A die-cast cap closes the wiring space at the rear of a servo motor, and a flat seal goes under it. Positions in mm from the motor's axis.

- The cap's outline is 62 x 62, with corner radii of 2 on the socket side and 3 opposite. Its walls are 3 thick, with a solid land in each corner.
- The shield under it has a round boss at each corner and walls 2.5 thick, but 7 on the socket side, where it stands out 4.5 past the cap.
- Four M4 screws at (±26, ±26) press the joint.
- The gap left for the seal is 0.5 before tightening.
- IP65, -20 to +40 C outside, warmer inside; traces of oil.
- The cap comes off for service of the leads.
- 6,000 a year.

Both faces are flat and the screws sit at the corners, so a flat ring is enough, and it costs less than a groove and a cord. I cut it from oil-proof aramid fibre sheet, 0.5 mm thick, with a steel-rule die. Unlike a bead of sealant it lets the cap come off cleanly.

The outside follows the cap. Along the sides the ring is 3.2 mm wide, so it covers the cap's 3 mm wall and the shield's 2.5 mm wall even if it shifts a little. On the socket side it lies on the inner 2.5 mm of the shield's thicker wall. In the corners it widens to the full land, and each screw hole has material all round it, 2.9 mm at the least. The holes are 4.2 mm, so the M4 screws themselves keep the gasket in place while the cap goes on.

CAD program (build123d, mm):

```python
"""Cap gasket."""

from build123d import *

SQUARE, FLUTE = 62, 21.5      # the corner flutes of the frame begin this far from its middle
GASKET = 0.5      # under the cap
CAP_SCREWS = [(x, y) for x in (-26, 26) for y in (-26, 26)]


def outline(corners):
    """A face through corners (x, y) or (x, y, corner radius)."""
    with BuildSketch() as sketch:
        Polygon(*[corner[:2] for corner in corners], align=None)
        for x, y, radius in (corner for corner in corners if len(corner) > 2):
            fillet(sketch.vertices().sort_by_distance((x, y, 0))[0], radius)
    face = sketch.face()
    return face if face.normal_at().Z > 0 else -face


def fluted_corners(half=SQUARE / 2, flute=FLUTE):
    """The corners of the motor's section: a square with a flute in each corner."""
    quarter = [(half, flute - 0.5, 1.5), (flute, flute, 4), (flute - 0.5, half, 1.5)]
    return [(x * c - y * s, x * s + y * c, r) for c, s in ((1, 0), (0, 1), (-1, 0), (0, -1)) for x, y, r in quarter]


def rear_outline(socket_side=SQUARE / 2):
    half = SQUARE / 2
    return outline([(-socket_side, -half, 2), (half, -half, 3), (half, half, 3), (-socket_side, half, 2)])


def cap_gasket_outline():
    with BuildSketch() as sketch:
        add(rear_outline())
        add(outline(fluted_corners(SQUARE / 2 - 3.2, FLUTE - 2)), mode=Mode.SUBTRACT)
        with Locations(*CAP_SCREWS):
            Circle(2.1, mode=Mode.SUBTRACT)
    return sketch.face()


with BuildPart() as gasket:
    extrude(cap_gasket_outline(), GASKET)

result = gasket.part
```
